A powered exercise glove needs a piece to cover the back of the fingertip and carry the last foot of the finger's drive. The last finger joint is x = 0, and x runs to the tip.

Behind, at x = −18 mm, it is joined to the middle piece, which is 23.6 mm wide. A drive foot, 17 mm long, is centred on that seam. The last foot covers x = 2.5 to 22.5 mm and is 14.5 mm wide. Its stitches run in two rows at y = ±5.5 mm, up to x = 20 mm. Under each foot a woven nylon stay, 0.5 mm thick, is heat-bonded to the inside of the cloth, and the stitches pass through it too. A pocket for the fingertip is sewn round the edge from x = −14 mm forward, and a band round the finger behind it.

The joint bends 50° and the drive pulls with up to 17.5 N. The piece is worn on the skin. Make 60,000 a year.

The piece must bend at the joint and hold stitches close to its tip. I use 2 mm cloth-faced neoprene, die cut from the roll, since nothing in it needs shaping.

The rear is a plain rectangle 23.6 mm wide, which matches the middle piece edge to edge. It runs straight to x = 12 mm and closes with a half ellipse, 12 mm long, that ends at x = 24 mm. A round nose follows the finger and lets the pocket's seam run on without a corner.

The last stitches set how blunt that nose must be. At x = 20 mm the cloth is still 8.8 mm wide to each side, which leaves 3.3 mm beside the stitch row. The edge is nearest slantwise, toward the nose: 2.2 mm from the last stitch. So the woven stay, not the foam alone, must take the pull there. Between the two feet 12 mm of cloth stays free for the bend.

CAD program (FreeCAD, mm):

```python
"""Long fingertip back."""

import math

import FreeCAD as App
import Part
from FreeCAD import Vector

CLOTH = 2  # cloth-faced neoprene, worked as fabric
BELLOWS_SPAN = 20  # between the two points that hold a bellows of the drive, which sits centred over each joint
SPANS = {"Root": 22, "Long": 16, "Short": 12, "Tip": 14}  # by kind of drive foot; "Long", the foot on the rear seam, holds its two bellows at points 16 apart
FINGER_HALF = 11.8
FINGER_TIP = 24
TIP_ROUND = 12


def flat_piece(pattern, thick):
    return pattern.extrude(Vector(0, 0, thick))


kind = "Long"

start, shoulder = -(BELLOWS_SPAN + SPANS[kind]) / 2, FINGER_TIP - TIP_ROUND
sides = Part.makePolygon([
    Vector(shoulder, FINGER_HALF, 0),
    Vector(start, FINGER_HALF, 0),
    Vector(start, -FINGER_HALF, 0),
    Vector(shoulder, -FINGER_HALF, 0),
])
tip = Part.Ellipse(Vector(shoulder, 0, 0), TIP_ROUND, FINGER_HALF)
tip_edges = [
    Part.ArcOfEllipse(tip, -math.pi / 2, 0).toShape(),
    Part.ArcOfEllipse(tip, 0, math.pi / 2).toShape(),
]
pattern = Part.Face(Part.Wire(sides.Edges + tip_edges))

result = flat_piece(pattern, CLOTH)
Part.show(result)
```
